A low driverless carrier needs a shelf across its welded frame, beside each drive bay. It carries cables and small boxes, and anchors the stop that limits the drive's rocking. 200 a year.

Datum: x from the cross web's face towards the drive, y from the centre line.

- Joins the cross web at x = 0 and the side webs at y = ±264. Its top is 127 mm above the floor.
- Rocking stop: M8 at (23, 0), pulled up with 3.5 kN at worst.
- Boxes under 0.5 kg: M4 at x = 29, y = ±22 and ±92. Cable bridges: M5 at (63, ±194).
- Chain idlers below are tightened from above with a straight key, at x = 11 and |y| from 130 to 162, and at one of the two shelves also at |y| = 218.
- At one of the two shelves the lift motor's round end, 50 mm across, stands 13 mm out of the cross web at y = 190, its axis 129 mm above the floor.
- The drive swings beneath, up to 117 mm above the floor. Its steering lug sweeps a 104 mm radius about (185, 0), above the shelf's level; as the drive rocks, the lug dips to 115 mm above the floor and comes 1 mm nearer the web.
- Dry, indoors.

Only 10 mm lies between the shelf's top and the swinging drive, so a flat plate suits and a folded channel does not. I take 6 mm S355, laser-cut, tapped and welded in along the cross web and at both ends.

The stop decides the strength. It pulls 23 mm from the weld: 3,500 N × 23 mm = 81 N m. Spread at 45 degrees from the stop's 14 mm foot, 60 mm of plate shares this, and the stress is 225 MPa, against a yield of 355 MPa. The M8 thread has the full 6 mm.

The plate is 73 mm wide. The steering lug comes within 80 mm of the web as it dips, which leaves 7 mm, and the M5 holes still have material outside them.

Two notches, 25 mm deep and from 120 to 230 mm off the centre line, open the way for the idlers' key and clear the lift motor's end, by 12 mm in front of it and 15 mm outboard. Between them the plate stays whole where the stop pulls.

CAD program (build123d, mm):

```python
"""Inner beam, the shelf. Here x runs from the vehicle's middle, so the cross web's face is at x = 155; z = 0 is the underside, 121 mm above the floor."""

import math
from build123d import *

WAIST_Y = 270
BASE_X = 410
WEB_T = 6
INSIDE_Y = WAIST_Y - WEB_T
CROSS_X = 149
SHELF_X = CROSS_X + WEB_T
SHELF_W = 73
SHELF_NOTCH = (25, 120, 230)
GUSSET_Y = 186
GUSSET_T = 10
BOGIE_STOP_X = 178
SHELF_BOX_AT = (184, 57)
SHELF_BOX_SCREWS = 70
BRIDGE_X = 211
BRIDGE_Y = (143, 185)
BRIDGE_TAB = 14
CUT = Mode.SUBTRACT


def ring(pcd, count, start=0):
    """Points on a bolt circle."""
    return [(pcd / 2 * math.cos(a), pcd / 2 * math.sin(a)) for a in (math.radians(start + 360 * k / count) for k in range(count))]


def mirrored(half):
    """A closed outline from its half at +y."""
    return [*half, *[(x, -y) for x, y in reversed(half) if y]]


def holes(d, points):
    with Locations(*points):
        Circle(d / 2, mode=CUT)


SHELF_BOX_HOLES = [(SHELF_BOX_AT[0], s * SHELF_BOX_AT[1] + v) for s in (1, -1) for _, v in ring(SHELF_BOX_SCREWS, 2, 90)]
BRIDGE_HOLES = [(BRIDGE_X + BRIDGE_TAB / 2, BRIDGE_Y[1] + 9), (BASE_X - GUSSET_T / 2, (INSIDE_Y + GUSSET_Y) / 2)]  # a cable bridge's two screws; only the first is in this shelf

deep, y0, y1 = SHELF_NOTCH
with BuildPart() as beam:
    with BuildSketch():
        Polygon(*mirrored([(SHELF_X, y0), (SHELF_X + deep, y0), (SHELF_X + deep, y1), (SHELF_X, y1), (SHELF_X, INSIDE_Y), (SHELF_X + SHELF_W, INSIDE_Y)])[::-1], align=None)
        holes(4, SHELF_BOX_HOLES)
        holes(5, mirrored(BRIDGE_HOLES[:1]))
        holes(8, [(BOGIE_STOP_X, 0)])
    extrude(amount=WEB_T)

result = beam.part
```
